When power drops in a robot joint, a spring pushes a pin into this wheel and stops the motor. The wheel belongs to a slip clutch on the motor shaft, which protects the gear.

- The shaft is 18 mm across where the wheel sits, and the wheel must turn freely on it.
- A friction washer of 26.4 mm outside diameter presses on each face. Only these washers drive the wheel.
- The pin is 3 mm thick and parallel to the shaft, with its centre at radius 17.2 mm. Its stroke is 1.6 mm. It must clear the wheel when drawn back and reach through it when dropped.
- A fixed rim of 36 mm bore surrounds the wheel.
- The pin must catch within 60° of turning, either way.
- The clutch slips at up to 0.6 N m, and the stop comes as a blow.
- 2,100 a year are needed.

Catching within 60° means six spokes. Each is 4 mm wide, which leaves wide gaps for a 3 mm pin to fall into. The tips reach radius 17.6 mm, 0.4 mm inside the fixed rim. Between the spokes the root lies at 13.4 mm, just outside the washers' 13.2, so they rub on an unbroken face.

The wheel is 1.2 mm thick, so the pin's 1.6 mm stroke takes it right through with 0.4 mm left for clearance. At 0.6 N m the pin presses with 0.6 / 0.0168 = 36 N, about 3.4 mm out from the root. That bends the spoke at some 38 MPa, low enough to leave room for the blow. Fillets of 0.8 mm ease the corners at the root.

The outline is flat, so it is laser cut. C45 can then be hardened, which keeps the pin from denting the spokes' edges and the washers from scoring the faces. The bore is 18.2 mm and turns freely on the shaft.

The part in CadQuery (millimetres):

```python
"""Star wheel. The brake pin drops between its spokes. Only the friction washers turn it, so it slips before the gear's peak torque."""

import math
import cadquery as cq

CLUTCH_SEAT_D = 18
CLUTCH_PLAY = 0.2
STAR_THICK = 1.2
STAR_TIP = 17.6
STAR_ROOT = 13.4
STAR_SPOKES = 6
STAR_SPOKE_WIDTH = 4

# x runs along the middle of a spoke
spoke_plane = cq.Workplane("XY").transformed(rotate=(0, 0, 180 / STAR_SPOKES))

spokes = (
    spoke_plane
    .polarArray(STAR_ROOT, 0, 360, STAR_SPOKES)
    .rect(2 * (STAR_TIP + 1 - STAR_ROOT), STAR_SPOKE_WIDTH)
    .extrude(STAR_THICK)
)
tip_disc = cq.Workplane("XY").circle(STAR_TIP).extrude(STAR_THICK)

wheel = (
    spoke_plane
    .circle(STAR_ROOT)
    .extrude(STAR_THICK)
    .union(spokes)
    .intersect(tip_disc)
)

# Spoke roots
wheel = (
    wheel.edges("|Z")
    .filter(lambda e: abs(math.hypot(e.Center().x, e.Center().y) - STAR_ROOT) < 0.01)
    .fillet(0.8)
)

bore = cq.Workplane("XY").circle((CLUTCH_SEAT_D + CLUTCH_PLAY) / 2).extrude(STAR_THICK)

result = wheel.cut(bore)
```
